A moving carriage pulls its cable chain by an arm that reaches forward from the carriage's flat cover and over one of the rails. Taking the cover's top and the carriage's centre line as datum, two M5 threaded posts lie under the cover 94 and 148 mm forward, the cover ends at 201 mm, and the chain's towing bar, 22 mm wide, is centred 292 mm forward with its upper face 26.5 mm below the cover's top. Seen from the front, the bar takes two M3 screws, 10 mm to the left of the posts' line and 4 mm to its right. If the chain jams, the carriage pushes with 95 N along the rail, against a chain whose middle lies 36.7 mm below the cover's top; 200 a year, for wet use.

The arm has to reach 144 mm past its outer screw, then step down 26.5 mm to the towing bar. A flat strip with two bends does both: it lies on the cover, passes its edge, drops and ends in a level foot.

The jam load acts sideways, so the strip's 30 mm width resists it. At the outer screw hole, 95 × 144 N·mm on 510 mm³ gives 27 MPa. The chain also pulls 38.4 mm below the strip's middle and twists it: 95 × 38.4 N·mm on 108 mm³ gives 34 MPa of shear. Taken together at one spot, the two make about 65 MPa, under a fifth of the steel's 355 MPa yield. The strip is 3.42 mm S355, laser-cut, folded and powder coated.

A toe takes the foot out to 26 mm on the left, so the M3 hole at 10 mm has 14 mm of metal beyond it and the bar is held over a longer base. Exposed end corners are rounded to 2 mm.

CAD program (CadQuery, mm):

```python
"""Chain arm."""

import cadquery as cq

GAUGE_18 = 1.21
GAUGE_12 = 2.66
GAUGE_10 = 3.42
CLEARANCE = {3: 3.4, 4: 4.5, 5: 5.5, 6: 6.6, 8: 9}  # ISO 273, medium
CHASSIS_TOP, COVER_GAP = 567, 10
COVER_TOP = CHASSIS_TOP + COVER_GAP + GAUGE_18
LINK_H = 15
LINK_W = 22
CHAIN_Y = -292
SHELF_Z = 394
CHAIN_RISE = 140
CHAIN_Z = SHELF_Z + LINK_H / 2
ARM_W = 30
ARM_END = -58
ARM_KNEE = -272
ARM_TOE = -26
ARM_HOLES = (-148, -94)
TOE_HOLES = (-10, 4)

ARM_FOOT = CHAIN_Z + CHAIN_RISE + LINK_H / 2 + GAUGE_12 - COVER_TOP

# The folded sheet; the inside radius is one thickness.
arm = (
    cq.Workplane("YZ")
    .moveTo(CHAIN_Y - LINK_W / 2, ARM_FOOT)
    .lineTo(ARM_KNEE - 2 * GAUGE_10, ARM_FOOT)
    .tangentArcPoint((2 * GAUGE_10, 2 * GAUGE_10))
    .lineTo(ARM_KNEE, -GAUGE_10)
    .tangentArcPoint((GAUGE_10, GAUGE_10))
    .lineTo(ARM_END, 0)
    .lineTo(ARM_END, GAUGE_10)
    .lineTo(ARM_KNEE + GAUGE_10, GAUGE_10)
    .tangentArcPoint((-2 * GAUGE_10, -2 * GAUGE_10))
    .lineTo(ARM_KNEE - GAUGE_10, ARM_FOOT + 2 * GAUGE_10)
    .tangentArcPoint((-GAUGE_10, -GAUGE_10))
    .lineTo(CHAIN_Y - LINK_W / 2, ARM_FOOT + GAUGE_10)
    .close()
    .extrude(ARM_W / 2, both=True)
)
toe = cq.Workplane("XY", origin=(ARM_TOE / 2, CHAIN_Y, ARM_FOOT)).box(
    -ARM_TOE, LINK_W, GAUGE_10, centered=(True, True, False)
)
arm = arm.union(toe)

# The corners of the sheet are one thickness high, the edges of the riser are longer.
arm = arm.edges("|Z").filter(lambda e: e.Length() < 2 * GAUGE_10).fillet(2)

result = (
    arm.copyWorkplane(cq.Workplane("XY", origin=(0, 0, GAUGE_10)))
    .pushPoints([(0, y) for y in ARM_HOLES])
    .hole(CLEARANCE[5])
    .pushPoints([(x, CHAIN_Y) for x in TOE_HOLES])
    .hole(CLEARANCE[3])
)
```
